We need a rear cover for a controller with 230 V relays. Fitters open it now and then to change settings. It must be self-extinguishing.

Datum: centre of the board's rear face, seen from behind, z rearward, millimetres.

- Case side walls: inner faces x ±89.8 at z 4, ±89.9 at z 14. Windows 8.4×4.4 at y ±30, z 0.2 to 4.6.
- Fixing clips press these walls inward with about 60 N each, near y ±58, z 19; the cover should prop them. Their heads stand inside the walls, in to x ±87.5, from y ±52.2 outward.
- Terminal plugs fill both long edges from y ±54.1 outward, to z 29.3. Fingers must grip them.
- One more plug, 12.6×15.2, at (78.5, 0) from z 12; its wires leave toward +x. Its header, 8.6×17.2 at (80.5, 0), stands below it from the board to z 12.
- Screw heads, Ø5.5×2.4: y −54 at x 0, ±28, ±56, ±84; y 54.8 at x ±84, 60, 9, −29.
- Tracks run under the long rims.
- Rating label: 40×22.

Quantity: 5,000 a year.

The cover is injection moulded in PC-ABS V0, 2 mm thick, with slides for the latches. It is 179 x 106.8 mm, which leaves 0.7 mm to the plug rows.

It is 28 mm deep in the middle but 20 mm over the outer 12 mm beside each row, so 9.3 mm of every plug can be gripped. A bay with its floor at 12 mm does the same for the side plug and lets its wires out.

Slits free four latch arms, 8 mm wide and about 20 mm long to the barb. The barbs catch 1.4 mm of wall, and pressing them in strains the arms by 1.5 x 2 x 1.4 / 20² = 1.1%. Their backs are square, so a pull on the cover does not release them.

Lands at y ±43 stand 0.05 mm from the side walls and prop them against the clips. The long rims are lifted 0.6 mm over the tracks and notched 2.8 mm high over the screw heads. The label has a 0.3 mm deep seat of 40.6 x 22.6 mm, as one of the label's own size, 40 x 22 mm, would leave it no play.

The part in FreeCAD (millimetres):

```python
"""Cover."""

import math

import FreeCAD as App
import Part
from FreeCAD import Vector

BADGE_R = 1.2
KEY_PITCH = 28
KEY_ROW = -54
ROW_SCREWS = [(i * KEY_PITCH, KEY_ROW) for i in range(-3, 4)]  # the board's lower row
TOP_SCREWS = [(x, 54.8) for x in (-84, -60, -9, 29, 84)]  # hold the upper headers against unplugging
COVER_W, COVER_H, COVER_DEPTH, COVER_T, COVER_R, COVER_ROUND, COVER_DRAFT = 179, 106.8, 28, 2, 7, 3, 1
STEP_W, STEP_DEPTH, STEP_R = 12, 8, 4  # finger room beside the plugs
LABEL_W, LABEL_H, LABEL_DEPTH = 40, 22, 0.3
SEAT_PLAY = 0.6  # of the label in its seat, both sides together
BAY_X, BAY_H, BAY_FLOOR, BAY_R, BAY_DRAFT = 55, 34, 12, 2, 5
LATCH_Y = 30
LATCH_W = 8
LATCH_L = 23.5
CATCH_Z = 4.5
SLIT_W = 2
BARB_H, BARB_OUT, BARB_LAND = 4, 1.7, 0.8
PROP_Y, PROP_Z, PROP_W, PROP_OUT = 43, 14.5, 3, 0.35
NOTCH_W, NOTCH_H, RIM_LIFT = 6.5, 2.8, 0.6
PITCH = 5.08
PIN_INSET = 3.8
PLUG_W = 12.6
TERMINAL_ROW = 62.9
BLOCKS = {"9 way": (9, -63.2, TERMINAL_ROW, 180), "10 way": (10, -11.8, TERMINAL_ROW, 180),
          "10 way B": (10, 42.2, TERMINAL_ROW, 180), "3 way": (3, 78.4, TERMINAL_ROW, 180),
          "11 way": (11, -53.2, -TERMINAL_ROW, 0), "12 way": (12, 9.8, -TERMINAL_ROW, 0),
          "4 way": (4, 74, -TERMINAL_ROW, 0), "3 way B": (3, 81, 0, 90)}


def rounded_rectangle(width, height, radius, z):
    """Wire of a rectangle with round corners, centred on the z axis."""
    arcs = []
    for i, (sx, sy) in enumerate(((1, 1), (-1, 1), (-1, -1), (1, -1))):
        centre = Vector(sx * (width / 2 - radius), sy * (height / 2 - radius), z)
        circle = Part.Circle(centre, Vector(0, 0, 1), radius)
        arcs.append(Part.ArcOfCircle(circle, i * math.pi / 2, (i + 1) * math.pi / 2))
    edges = []
    for arc, following in zip(arcs, arcs[1:] + arcs[:1]):
        edges.append(arc.toShape())
        edges.append(Part.LineSegment(arc.EndPoint, following.StartPoint).toShape())
    return Part.Wire(edges)


def drafted_block(width, height, radius, depth, draft):
    """Rounded block standing on z = 0, narrowing upwards by the draft angle."""
    d = depth * math.tan(math.radians(draft))
    return Part.makeLoft([rounded_rectangle(width, height, radius, 0),
                          rounded_rectangle(width - 2 * d, height - 2 * d, radius - d, depth)], True, True)


def cover_form(inset):
    """The solid outside of the cover or, one wall further in, its hollow."""
    tiers = []
    for height, radius, depth in ((COVER_H, COVER_R, COVER_DEPTH - STEP_DEPTH), (COVER_H - 2 * STEP_W, STEP_R, COVER_DEPTH)):
        tier = drafted_block(COVER_W - 2 * inset, height - 2 * inset, radius - inset, depth - inset, COVER_DRAFT)
        top = [e for e in tier.Edges if e.CenterOfMass.z > depth - inset - 0.01]
        tiers.append(tier.makeFillet(COVER_ROUND - inset, top))
    form = tiers[0].fuse(tiers[1]).removeSplitter()
    # bay for the serial terminal
    bay = drafted_block(COVER_W - 2 * (BAY_X - inset), BAY_H + 2 * inset, BAY_R + inset, COVER_DEPTH, -BAY_DRAFT)
    return form.cut(bay.translated(Vector(COVER_W / 2, 0, BAY_FLOOR - inset))).removeSplitter()


def cover_hollow():
    """The hollow, with the long rims lifted clear of the tracks and notched over the board's screws.

    The screws are listed as seen from the front, so their x changes sign here.
    """
    hollow = cover_form(COVER_T)
    rim_w, rim_h = COVER_W - 2 * COVER_R, COVER_H + 2 * COVER_T
    rim = Part.makeBox(rim_w, rim_h, RIM_LIFT, Vector(-rim_w / 2, -rim_h / 2, 0))
    d = NOTCH_H * math.tan(math.radians(COVER_DRAFT))
    notch = Part.makeWedge(-NOTCH_W / 2, 0, -NOTCH_W, -NOTCH_W + d, -NOTCH_W / 2 + d,
                           NOTCH_W / 2, NOTCH_H, NOTCH_W, NOTCH_W - d, NOTCH_W / 2 - d)
    notch = notch.rotated(Vector(0, 0, 0), Vector(1, 0, 0), 90)  # a wedge narrows along y
    notches = [notch.translated(Vector(-x, y, 0)) for x, y in ROW_SCREWS + TOP_SCREWS]
    return hollow.fuse(rim).removeSplitter().multiFuse(notches).removeSplitter()


def both_ends(shapes):
    """The shapes and their copies turned half round to the other end of the cover."""
    return shapes + [s.rotated(Vector(0, 0, 0), Vector(0, 0, 1), 180) for s in shapes]


def end_lugs(points, y, z, width):
    """Lugs of the given profile on both end walls, at y and -y."""
    profile = [Vector(COVER_W / 2 + px, -width / 2, z + pz) for px, pz in points]
    lug = Part.Face(Part.makePolygon(profile + profile[:1])).extrude(Vector(0, width, 0))
    return both_ends([lug.translated(Vector(0, side * y, 0)) for side in (-1, 1)])


outside, hollow = cover_form(0), cover_hollow()
cover = outside.cut(hollow)

# seat of the rating label
seat = rounded_rectangle(LABEL_W + SEAT_PLAY, LABEL_H + SEAT_PLAY, BADGE_R + SEAT_PLAY / 2, COVER_DEPTH)
label = Part.Face(seat).extrude(Vector(0, 0, -LABEL_DEPTH))
cover = cover.cut(label)

ways, x, y, _ = BLOCKS["3 way B"]
plug_w, plug_l, plug_h = PLUG_W + 1, ways * PITCH + 3, 3 * COVER_T
plug = Part.makeBox(plug_w, plug_l, plug_h,
                    Vector(x + PIN_INSET - PLUG_W / 2 - plug_w / 2, y - plug_l / 2, BAY_FLOOR - plug_h / 2))
cover = cover.cut(plug)

# slits free the latch arms
end_x, r = COVER_W / 2, SLIT_W / 2
arc = Part.Arc(Vector(end_x, -r, LATCH_L - r), Vector(end_x, 0, LATCH_L), Vector(end_x, r, LATCH_L - r))
sides = Part.makePolygon([Vector(end_x, r, LATCH_L - r), Vector(end_x, r, 0),
                          Vector(end_x, -r, 0), Vector(end_x, -r, LATCH_L - r)])
slit = Part.Face(Part.Wire([arc.toShape()] + sides.Edges)).extrude(Vector(-2 * COVER_T, 0, 0))
slits = [slit.translated(Vector(0, latch + side * (LATCH_W + SLIT_W) / 2, 0))
         for latch in (-LATCH_Y, LATCH_Y) for side in (-1, 1)]
cover = cover.cut(both_ends(slits)).removeSplitter()

# barbs with square backs
barbs = end_lugs([(-0.2, 0), (-0.2, -BARB_H), (BARB_OUT, -BARB_LAND), (BARB_OUT, 0)], LATCH_Y, CATCH_Z, LATCH_W)
# lands that prop the case's side walls against the clips
props = end_lugs([(-0.5, -5), (PROP_OUT, -2), (PROP_OUT, 2), (-0.5, 2)], PROP_Y, PROP_Z, PROP_W)
cover = cover.multiFuse(barbs + props).removeSplitter()

result = cover
Part.show(result)
```
